- Datum: centre of an air opening on the outer face of a rover's front wall; x along the opening, y up the wall, z outward.
- The part holds a louvred hatch away from the wall, so that a thick filter fits behind it.
- Wall: opening 404 × 106 mm. Six posts with M4 threads stand 14.5 mm high at x 0 and ±215, y ±78.
- Hatch: 450 × 136 mm, 1 mm thick, held by M4 screws at x ±215, y ±58. It comes off often, and the part should then stay on the wall.
- Filter: 404 × 106 × 20 mm, glued behind the hatch. It may reach at most 5 mm inside the wall's face.
- Rain and dust must not get round the filter.
- Load: the hatch's weight and a hand's push. Two are needed a year.

A shallow pan does this in one piece: its face carries the hatch, and its four walls close the gap to the box. It is laser-cut from 1.5 mm 5052 and bent four times. The corners stay open, which saves welding at two a year; the filter still plugs the wall's opening behind them.

The outside is 460 × 172 mm and 16 mm high. The face's underside then rests on the 14.5 mm posts while the walls reach the box. At this height the 20 mm filter reaches 4 mm past the wall's face, within the limit, and fills both openings.

Six 4.5 mm holes fix the pan to the posts. Their rows lie 10 mm beyond the hatch's edges, so the hatch comes off without loosening the pan. Its own four screws go into nuts pressed into 5.4 mm holes, because 1.5 mm of sheet is too thin for an M4 thread.

The model, in FreeCAD:

```python
"""Hatch frame. A shallow pan that holds the hatch off the wall; z = 0 lies on the wall."""

import FreeCAD as App
import Part
from FreeCAD import Vector

CLEAR = {3: 3.4, 4: 4.5, 5: 5.5, 6: 6.6, 8: 9}
SKIN_T = 1.5
HATCH_FRAME = (460, 172, 16)
HATCH_OPENING = (404, 106, 6)
HATCH_SCREWS = [(x, y) for x in (-215, 215) for y in (-58, 58)]
FRAME_SCREWS = [(x, y) for x in (-215, 0, 215) for y in (-78, 78)]
CLINCH_HOLE = 5.4


def frame_holes(depth):
    length, width, radius = HATCH_OPENING
    opening = Part.makeBox(length, width, depth, Vector(-length / 2, -width / 2, 0))
    corners = [e for e in opening.Edges if e.BoundBox.ZLength > depth / 2]
    holes = [opening.makeFillet(radius, corners)]
    for places, diameter in ((FRAME_SCREWS, CLEAR[4]), (HATCH_SCREWS, CLINCH_HOLE)):
        for x, y in places:
            holes.append(Part.makeCylinder(diameter / 2, depth, Vector(x, y, 0)))
    return holes


def rounded_bar(across, along, height, radius):
    """A bar along y, standing on z = 0, with its two long top edges rounded."""
    bar = Part.makeBox(across, along, height, Vector(-across / 2, -along / 2, 0))
    edges = [
        e for e in bar.Edges
        if e.CenterOfMass.z > height - 0.01 and abs(e.CenterOfMass.x) > across / 2 - 0.01
    ]
    return bar.makeFillet(radius, edges)


def channel(across, along, height):
    """A bent skin along y, open towards the wall."""
    outside = rounded_bar(across, along, height, 2 * SKIN_T)
    inside = rounded_bar(across - 2 * SKIN_T, along, height - SKIN_T, SKIN_T)
    return outside.cut(inside)


long, wide, high = HATCH_FRAME
pan = channel(long, wide - 4 * SKIN_T, high)
sides = channel(wide, long - 4 * SKIN_T, high).rotated(Vector(0, 0, 0), Vector(0, 0, 1), 90)
pan = pan.fuse(sides).removeSplitter()
pan = pan.cut(frame_holes(high))

result = pan
Part.show(result)
```
